If the control fails, a robot's turning frame must be stopped mechanically before its cables tear. This part hangs under the frame and runs against a fixed block on the base.

Datum: the seat on the frame's underside, 277 mm from the turning axis.
- In the seat: a 40 mm bore, 6 deep, and four M10 threads on a 62 mm circle.
- The block's top lies 56 mm below the seat. Its sides lean in by 2° towards the top.
- Elsewhere on its path the base lies at least 117 mm below the seat, and is highest beside the block.
- Drive torque at the stop: 7.84 kN·m, either way.
- After a crash it must come out sideways, with the robot assembled.
- Wet, dirty surroundings. 1,000 a year.

7.84 kN·m at 277 mm is 28.3 kN across the pin. The block is widest low down, so contact falls where the pin begins to taper, 60 mm under its foot. The full 40 mm diameter begins 4 mm under the foot, and there that bends it to 28,300 × 56 / 6,283 = 250 MPa, or 320 if contact slips 15 mm lower. Heat-treated C45 of this size yields at about 370.

Pin and foot are turned from one bar, so no joint sits at the point of highest bending. The foot is 84 across and 20 thick, which keeps the worst M10 screw near 18 kN.

Removal sets the other lengths. The pilot enters the frame by only 5 mm, and the tip ends 108 below the seat, 9 above the highest part of the base. Unscrewed, the pin drops 5 and slides out with 4 to spare. The tip tapers to 34. Paint keeps rust off.

CAD program (build123d, mm):

```python
"""Stop pin. z = 0 is the foot's underside; the frame's seat lies at z = 20."""

import math
from collections import namedtuple
from build123d import *

STOCK = 3  # left on cast faces that are machined
SLIP = 0.06
O = (0, 0)
CLEAR = {4: 4.5, 5: 5.5, 6: 6.6, 8: 9, 10: 11, 12: 13.5, 16: 17.5, 24: 25}


def spot(axis, at, level):
    u, v = at
    return Vector({"X": (level, u, v), "Y": (u, level, v), "Z": (u, v, level)}[axis[-1]])


def sign(way):
    return -1 if way[0] == "-" else 1


def toward(way):
    return spot(way, O, sign(way))


def seat(way, at=O, level=0, turn=0):
    """Places a piece with its z along way and its x turned from the first cross axis."""
    return Plane(spot(way, at, level), spot(way, polar(1, turn), 0), toward(way)).location


def across(axis, level):
    return {"X": Plane.YZ.offset(level), "Y": Plane.XZ.offset(-level), "Z": Plane.XY.offset(level)}[axis[-1]]


def polar(radius, angle, centre=O):
    return (centre[0] + radius * math.cos(math.radians(angle)), centre[1] + radius * math.sin(math.radians(angle)))


def bolt_circle(diameter, count, start=0, centre=O):
    return [polar(diameter / 2, start + 360 * k / count, centre) for k in range(count)]


def rounded(corners):
    """Outline through corners (u, v) or (u, v, radius)."""
    points, arcs = [Vector(c[0], c[1]) for c in corners], []
    for k, corner in enumerate(corners):
        p, r = points[k], corner[2] if len(corner) > 2 else 0
        a, b = (points[k - 1] - p).normalized(), (points[(k + 1) % len(points)] - p).normalized()
        half = math.radians(a.get_angle(b)) / 2
        arcs.append((p + a * (r / math.tan(half)), p + (a + b).normalized() * (r / math.sin(half) - r), p + b * (r / math.tan(half))) if r else (p,))
    return through(arcs)


def through(arcs):
    edges = []
    for arc, following in zip(arcs, arcs[1:] + arcs[:1]):
        if len(arc) == 3:
            edges.append(Edge.make_three_point_arc(*arc))
        if (following[0] - arc[-1]).length > 1e-6:
            edges.append(Edge.make_line(arc[-1], following[0]))
    return Face(Wire(edges))


def prism(axis, outline, start, end, edges=(0, 0), draft=0):
    """The outline extruded from one level to another, its two rims rounded by edges."""
    plane = across(axis, start)
    with BuildPart() as part:
        with BuildSketch(plane):
            add(outline)
        extrude(amount=spot(axis, O, end - start).dot(plane.z_dir), taper=draft)
        for radius, rim in zip(edges, (0, -1)):
            if radius:
                fillet(part.faces().sort_by(Axis((0, 0, 0), spot(axis, O, end - start)))[rim].edges(), radius)
    return part.part


def spun(axis, profile, at=O):
    """The profile (radius, level, corner radius) revolved about the axis through at."""
    with BuildPart() as part:
        with BuildSketch(Plane.XZ):
            add(rounded(profile))
        revolve(axis=Axis.Z)
    return part.part.moved(seat("+" + axis[-1], at))


Flat = namedtuple("Flat", "name way level outline")
Bore = namedtuple("Bore", "name way at d top floor core lead", defaults=[0, 0])  # core: what is open before; lead: chamfer of a fit
Journal = namedtuple("Journal", "name way at d top floor outer lead", defaults=[1])
Holes = namedtuple("Holes", "name way spots d top depth thread tapped spot_d spot_h reamed", defaults=[0, 0, 0, 0, False])
Groove = namedtuple("Groove", "name way line d top floor")  # along a closed line
Notch = namedtuple("Notch", "name way ends floor")  # a straight 90 degree vee
NOTCH_FLANK = 5


def drilled(name, way, spots, d, top, depth, spot_d=0, spot_h=0, reamed=False):
    return Holes(name, way, spots, d, top, depth, 0, 0, spot_d, spot_h, reamed)


def ring_depth(size):
    """size: an O-ring's bore and cord; it is squeezed by a fifth."""
    return round(0.79 * size[1], 1)


def seal_lead(shaft):
    """The 20 degree cone that leads a shaft into its lip seal, DIN 3760: its small radius and its length."""
    drop = next(drop for limit, drop in ((50, 1.75), (70, 2), (95, 2.25), (130, 2.75), (240, 3.5)) if shaft <= limit)
    return shaft / 2 - drop, round(drop / math.tan(math.radians(20)))


def removed_by(cut):
    s = sign(cut.way)
    if isinstance(cut, Groove):
        return [prism(cut.way, Face(cut.line.offset_2d(cut.d / 2), [cut.line.offset_2d(-cut.d / 2)]), cut.floor, cut.top)]
    if isinstance(cut, Notch):
        a, b = (spot(cut.way, at, cut.floor) for at in cut.ends)
        vee = Plane(a, toward(cut.way), b - a) * rounded([O, (NOTCH_FLANK, -NOTCH_FLANK), (NOTCH_FLANK, NOTCH_FLANK)])
        return [Solid.extrude(vee, b - a) + [Solid.revolve(Face(Wire.make_polygon([p, p + toward(cut.way) * NOTCH_FLANK, p + Vector(vee.vertices().sort_by_distance(a)[-1]) - a])), 360, Axis(p, toward(cut.way))) for p in (a, b)]]
    if isinstance(cut, Flat):
        return [prism(cut.way, cut.outline, cut.level, cut.level + s * (STOCK + 1))]
    r = cut.d / 2
    if isinstance(cut, Bore):
        mouth = [(r, cut.top - s * cut.lead)] * bool(cut.lead) + [(r + cut.lead, cut.top)]
        return [spun(cut.way, [(0, cut.floor), (r, cut.floor), *mouth, (0, cut.top)], cut.at)]
    if isinstance(cut, Journal):
        nose = [(r - cut.lead, cut.top)] + [(r, cut.top - s * cut.lead)] * bool(cut.lead)
        return [spun(cut.way, [(r, cut.floor), (cut.outer / 2, cut.floor), (cut.outer / 2, cut.top), *nose], cut.at)]
    steps = [(0, -cut.depth - 0.6 * r), (r, -cut.depth)]
    steps += [(r, -cut.tapped), (cut.thread / 2, -cut.tapped), (cut.thread / 2, 0)] if cut.thread else [(r, 0)]
    steps += [(cut.spot_d / 2, 0), (cut.spot_d / 2, cut.spot_h), (0, cut.spot_h)] if cut.spot_d else [(0, 0)]
    hole = spun("Z", steps)
    return [hole.moved(seat(cut.way, at, cut.top)) for at in cut.spots]


def machined(blank, cuts):
    with BuildPart() as part:
        add(blank)
        if cuts:
            add([solid for cut in cuts for solid in removed_by(cut)], mode=Mode.SUBTRACT)
    return part.part


Motor = namedtuple("Motor", "side corner length pcd screw flute pilot stator shaft stub sockets")
Socket = namedtuple("Socket", "use plug way at mouth")
TOOL_MOTOR = Motor(100, 134, 192, 115, 8, 9, 80, 90, 25, 14, (Socket("power", "Mini-Fit 2x2", "+X", (0, 62), 50), Socket("signal", "Micro-Fit 2x7", "+X", (0, 75), 50)))
MOTOR_NOSE = 30
Reducer = namedtuple("Reducer", "ratio output body flange front back spigot length pcd screws screw race bore plate out_screw out_spots groove")
EAR_ANGLE = 192
CLUSTER = [polar(r, step * (k - (n - 1) / 2)) for r, n, step in ((108, 5, 11.5), (88, 4, 14), (68, 2, 18)) for k in range(n)]
CLUSTER_ANGLES = (30, 150, 270)
CLUSTERS = [polar(math.hypot(*p), turn + math.degrees(math.atan2(p[1], p[0]))) for turn in CLUSTER_ANGLES for p in CLUSTER]
REDUCERS = {
    1: Reducer(35.61, 300, 366, 444, 75, 100, 356, 120, 410, 24, 12, 310, 120, 34, 16, bolt_circle(250, 18), 112),
    2: Reducer(242.73, 320, 350, 398, 35, 75, 349, 150, 374, 32, 12, 310, 50, 34, 16, bolt_circle(288, 21, EAR_ANGLE)[1:], 88),
    3: Reducer(270.176, 256, 280, 325, 35, 75, 282, 125, 304, 24, 12, 250, 44, 30, 12, CLUSTERS, 86),
    6: Reducer(125.8, 160, 171, 200, 4, 29, 150, 62, 186, 18, 8, 136, 26, 20, 10, bolt_circle(126, 12, 15), None),
}
Bearing = namedtuple("Bearing", "bore outside width cup")
HK1516 = Bearing(15, 21, 16, 16)
Gland = namedtuple("Gland", "bore hole length")
TILT_GLAND = Gland(11, 42, 16)
CABLE_TUBE_D = 110
_r, _long = seal_lead(CABLE_TUBE_D)
STOP_PIN_D, STOP_PIN_FOOT, STOP_PIN_FOOT_T, STOP_PIN_PILOT, STOP_PIN_PCD = 40, 84, 20, 5, 62
_r, _pilot, _top = STOP_PIN_D / 2, (STOP_PIN_D - SLIP) / 2, STOP_PIN_FOOT_T + STOP_PIN_PILOT
STOP_PIN = [(0, -88), (17, -88), (_r, -60), (_r, -4), (_r + 2, 0), (STOP_PIN_FOOT / 2, 0), (STOP_PIN_FOOT / 2, STOP_PIN_FOOT_T), (_pilot, STOP_PIN_FOOT_T), (_pilot, _top - 1), (_pilot - 1, _top), (0, _top)]
STOP_PIN_SCREWS = bolt_circle(STOP_PIN_PCD, 4)
STOP_PIN_CUTS = [drilled("screw holes", "+Z", STOP_PIN_SCREWS, CLEAR[10], STOP_PIN_FOOT_T, STOP_PIN_FOOT_T + 1)]
MOTOR_4_PAD = -99
PINION_4_BOSS = -185
PINION_4_NECK, PINION_4_TIP, _r = 16.8, MOTOR_4_PAD - MOTOR_NOSE - PINION_4_BOSS + HK1516.width + 1, HK1516.bore / 2
SEAL_TRACK = 200
_r, _long = seal_lead(SEAL_TRACK)
KEY_5 = (40, -166.5)
_r = KEY_5[0] / 2
TRUNNION_PILOT = 54
NOSE_RING = (46, 3)
_r, _pilot, _shoulder = TILT_GLAND.hole / 2, (TRUNNION_PILOT - SLIP) / 2, TOOL_MOTOR.side / 2 + ring_depth(NOSE_RING)
FLANGE_T = 24
_r, _rim = (REDUCERS[6].output + 0.04) / 2, -FLANGE_T - 3
profile = STOP_PIN
cuts = STOP_PIN_CUTS

result = machined(spun("Z", profile), cuts)
```
